Between a servo's motor and its slower gears, this free-running gear turns at about 10,300 rpm on a fixed 0.6 mm steel pin, in grease, and carries 1.3 mN m at stall. Heights are from the boss it stands on: on one side, at 3.25 mm centres (0.025 of it play), a nylon motor pinion with 11 teeth of module 0.15, shifted out 0.25 module, reaches from 0.72 to 2.02 mm and is to be slowed 2.9 times; on the other, at 3.975 mm, it drives a nylon wheel with 42 teeth of module 0.15, shifted in 0.25, lying from 0.02 to 0.72 mm, at 3.8:1. Above that wheel rises its own 2.7 mm pinion, which must be cleared, and a fixed rib ends at 1.92 mm overhead. Yearly need: 500,000.

The ratios fix 32 teeth for the wheel and 11 for the pinion. The driven wheel lies lowest, so this gear stands on its pinion with its own wheel on top, 0.3 mm above the other. The wheel is 5.0 mm across its tips and passes the neighbouring 2.7 mm pinion by 0.13 mm.

Both mates are nylon and the sliding is fast, so I choose acetal, which wears less against nylon than nylon does. Wheel and pinion are moulded in one shot, which keeps them on one axis and needs no joint.

The wheel is 0.8 mm wide and the whole gear 1.8 mm high, which leaves about 0.1 mm under the rib. The bore is 0.63 mm for a free fit on the pin, with 0.08 mm chamfers. Three gates sit in wells 0.2 mm deep in the wheel's flat face, so their stubs cannot touch the rib.

CAD program (build123d, mm):

```python
"""First gear, drawn upside down: Z = 0 is the wheel's flat face, on top in the servo; the pinion's end at Z = 1.8 stands on the boss."""

from collections import namedtuple
from math import acos, cos, degrees, pi, radians, sin, tan
from build123d import *

LOBE_CENTRES = 4.4
Stage = namedtuple("Stage", "module pinion wheel shift face centres gates")  # shift: modules, out on the pinion; the wheel is shifted in to suit the centres
STAGES = [
    Stage(0.15, 11, 32, 0.25, 0.8, 3.225, 3),
    Stage(0.15, 11, 42, 0.25, 0.7, 3.975, 3),
    Stage(0.2, 11, 33, 0.25, 1.2, LOBE_CENTRES, 3),
    Stage(0.25, 9, 26, 0.3, 2, LOBE_CENTRES, 4),  # with four gates the fronts meet amid the pinion's teeth, off their roots
    Stage(0.3, 8, 21, 0.25, 3, LOBE_CENTRES, 1),  # the servo's output gear: one gate, on the side of its working teeth
]
PRESSURE_ANGLE = 20
PINION_ADDENDUM, WHEEL_ADDENDUM, ROOT_PLAY = 1, 0.9, 0.2  # modules
BACKLASH = 0.1  # modules, in each mesh
GEAR_GAP = 0.3
RUN_PLAY = 0.03
BORE_EDGE = 0.08
GATE_RING, GATE_WELL, GATE_SUNK = 0.65, 0.8, 0.2  # the gates break off in wells, at this share of the pitch radius
LOWEST_WHEEL_Z = 12.5
STACK_Z = [LOWEST_WHEEL_Z + sum(s.face + GEAR_GAP for s in STAGES[1:k]) for k in range(1, len(STAGES))]
WHEEL_Z = [STACK_Z[1], *STACK_Z]
FIRST_WHEEL_TOP = WHEEL_Z[0] + STAGES[0].face
SMALL_PIN_D = 0.6
UP = (Align.CENTER, Align.CENTER, Align.MIN)


def polar(r, angle):
    return r * cos(radians(angle)), r * sin(radians(angle))


def gear_outline(module, teeth, shift, addendum, dedendum, turn):
    """Involute teeth with round roots; one tooth points along turn."""
    pressure = radians(PRESSURE_ANGLE)
    pitch = module * teeth / 2
    base, tip, root = pitch * cos(pressure), pitch + module * (addendum + shift), pitch - module * (dedendum - shift)
    foot = root + 0.25 * module
    start = max(base, foot)
    at_base = (pi / 2 + 2 * shift * tan(pressure) - BACKLASH / 2) / teeth + tan(pressure) - pressure
    step = 360 / teeth

    def flank(r, side, middle=0):
        roll = acos(min(base / r, 1))
        return polar(r, middle + side * degrees(at_base - tan(roll) + roll))

    with BuildLine(mode=Mode.PRIVATE) as tooth:
        for side in (-1, 1):
            ThreePointArc(*[flank(r, side) for r in (start, 0.6 * start + 0.4 * tip, tip)])
        ThreePointArc(flank(tip, -1), (tip, 0), flank(tip, 1))
        ThreePointArc(flank(start, 1), polar(root, step / 2), flank(start, -1, step))
    with BuildSketch() as outline:
        make_face([edge.rotate(Axis.Z, turn + k * step) for k in range(teeth) for edge in tooth.edges()])
    return outline.sketch


def pinion_outline(stage, facing):
    return gear_outline(stage.module, stage.pinion, stage.shift, PINION_ADDENDUM, WHEEL_ADDENDUM + ROOT_PLAY, facing)


def wheel_outline(stage, facing):
    shift = stage.centres / stage.module - (stage.pinion + stage.wheel) / 2 - stage.shift
    return gear_outline(stage.module, stage.wheel, shift, WHEEL_ADDENDUM, PINION_ADDENDUM + ROOT_PLAY, facing + 180 / stage.wheel)


def gate_places(stage):
    return [polar(GATE_RING * stage.module * stage.wheel / 2, 360 * k / stage.gates) for k in range(stage.gates)]


k = 0
axle = SMALL_PIN_D
long = FIRST_WHEEL_TOP - WHEEL_Z[1]
driver_at = 0
driven_at = 180

bore = (axle + RUN_PLAY) / 2
with BuildPart() as gear:
    extrude(wheel_outline(STAGES[k], driver_at), amount=STAGES[k].face)
    extrude(pinion_outline(STAGES[k + 1], driven_at), amount=long)
    Hole(bore)
    chamfer(gear.edges().filter_by(GeomType.CIRCLE).filter_by(lambda edge: edge.is_closed), BORE_EDGE)
    with Locations(*gate_places(STAGES[k])):
        Cylinder(GATE_WELL / 2, GATE_SUNK, align=UP, mode=Mode.SUBTRACT)

result = gear.part
```
